- Holds an upright micro servo between two decks of a walking robot, so that the drive can be run before the upper deck is fitted.
- Datum: top face of the lower deck, on the centre line, mm. The upper deck's underside is at 25.
- Servo case: 12.2 wide, from 0.7 to 23.3 high, shaft horizontal, 17.4 above the datum and pointing through this part. It slides in from the front. Its lower flange lies against this part's front face, with an M2 hole at 2 below the datum.
- Lower deck: 3 thick, with a slot 20.2 × 5.4. The slot opens into a recess for the lower flange, 12.5 wide and reaching 2.7 in front of this part, and into one for the flange screw and its nut, 6 wide, from 4.7 in front of this part to 4.9 behind it. A battery holder lies under the deck, its top 5.2 below the datum. Tapping screws, 2.2 × 9.5, come up through the deck at ±14.
- Two flat leads, up to 4.4 wide and 1.1 thick, pass front to back at ±14.3 just under the upper deck. They must not sag into the moving fork behind.
- Servo stall torque 0.18 N m.
- Crank on the shaft, behind this part: swings 45° each way from straight down. Its pin, 5.5 from the shaft, works in the upright fork of a rocker, which is pivoted on the centre line 13 below the datum.
- 300 a year.

The servo has to stand firmly with only the lower deck present, so its support is a plate with a tenon and two screws from below. They are 28 mm apart. A stall loads them most at the end of the crank's swing, where the fork's push on the pin has a lever of only 3.3 mm about the shaft and so reaches 180 / 3.3 = 55 N. It passes 13.9 mm from the datum, so each screw resists up to 55 × 13.9 / 28 = 27 N. Its 4.7 mm of full thread in the acetal holds π × 2.2 × 4.7 × 10 = 325 N at a shear stress of only 10 MPa.

Acetal, 5 mm thick, takes tapping screws in its edge without splitting. The outline is laser cut, then the flange hole and the 1.7 mm pilots, 8 mm deep, are drilled in a jig.

A gap 12.5 mm wide, open at the top, takes the case with 0.15 mm each side, so the case walls carry the torque. The posts beside it are 13.75 mm wide.

The flange hole falls within the deck's thickness. The tenon therefore runs to 4.7 mm below the datum, which leaves 1.6 mm of material under the hole.

The plate stops 0.2 mm short of the upper deck, so it never props that deck up. Two notches in its top edge, 5.6 mm wide and 1.8 mm deep, carry the leads above the fork.

CAD program (CadQuery, mm):

```python
"""Servo plate, drawn flat: y is the height above the floor, with the brief's datum at y = 33; the front face is z = 5."""

import cadquery as cq

SHEET = 3
M2_HOLE = 2.2
DECK_GAP = 25
SLOT_PLAY, LEAD_IN = 0.2, 0.4
BELLY_Z = 30
DECK_Z = BELLY_Z + SHEET
TOP_Z = DECK_Z + DECK_GAP
SERVO_L = 22.6
SERVO_W = 12.2
FLANGE_HOLES = 28
FLANGE_L = 32
ROCKER_SERVO_Z = TOP_Z + SHEET - FLANGE_L / 2  # it stands on end, its upper flange flush with the top deck
FLANGE_SCREW_Z = ROCKER_SERVO_Z - FLANGE_HOLES / 2
BLOCK_T = 5
TENON_HALF = 10
BLOCK_SCREW_X = 14
PILOT_D = 1.7
PLATE_HALF = 20
PLATE_FOOT = 28.3
PLATE_PILOT_DEPTH = 8
SERVO_SLOT = SERVO_W + 0.3
GUIDE_X, GUIDE_W, GUIDE_DEPTH = 14.3, 5.6, 2  # notches that hold the leads up, clear of the fork
EDGE_ROUND = 0.6


def both_sides(half):
    """A half outline at +x, closed by its mirror image."""
    return half + [(-x, y) for x, y in reversed(half)]


def pilots(depth):
    """Holes for two tapping screws, up from the face that stands on the lower deck."""
    return (
        cq.Workplane("XZ", origin=(0, DECK_Z, BLOCK_T / 2))
        .rarray(2 * BLOCK_SCREW_X, 1, 2, 1)
        .circle(PILOT_D / 2)
        .extrude(-depth)
    )


half = [(TENON_HALF, PLATE_FOOT), (TENON_HALF, DECK_Z), (PLATE_HALF, DECK_Z), (PLATE_HALF, TOP_Z - SLOT_PLAY)]

servo_gap = cq.Workplane("XY", origin=(0, ROCKER_SERVO_Z - SERVO_L / 2 - SLOT_PLAY / 2, 0)).box(
    SERVO_SLOT, DECK_GAP, BLOCK_T, centered=(True, False, False)
)
guides = (
    cq.Workplane("XY", origin=(0, TOP_Z, 0))
    .rarray(2 * GUIDE_X, 1, 2, 1)
    .rect(GUIDE_W, 2 * GUIDE_DEPTH)
    .extrude(BLOCK_T)
    .edges("|Z")
    .fillet(EDGE_ROUND)
)
flange_screw = cq.Workplane("XY").center(0, FLANGE_SCREW_Z).circle(M2_HOLE / 2).extrude(BLOCK_T)

# the rocker servo's case lies in its gap, and the lower flange is bolted to its tenon
plate = (
    cq.Workplane("XY")
    .polyline(both_sides(half))
    .close()
    .extrude(BLOCK_T)
    .cut(servo_gap)
    .cut(guides)
    .edges("|Z")
    .edges("<Y or >Y")
    .chamfer(LEAD_IN)
    .cut(flange_screw)
    .cut(pilots(PLATE_PILOT_DEPTH))
)

result = plate
```
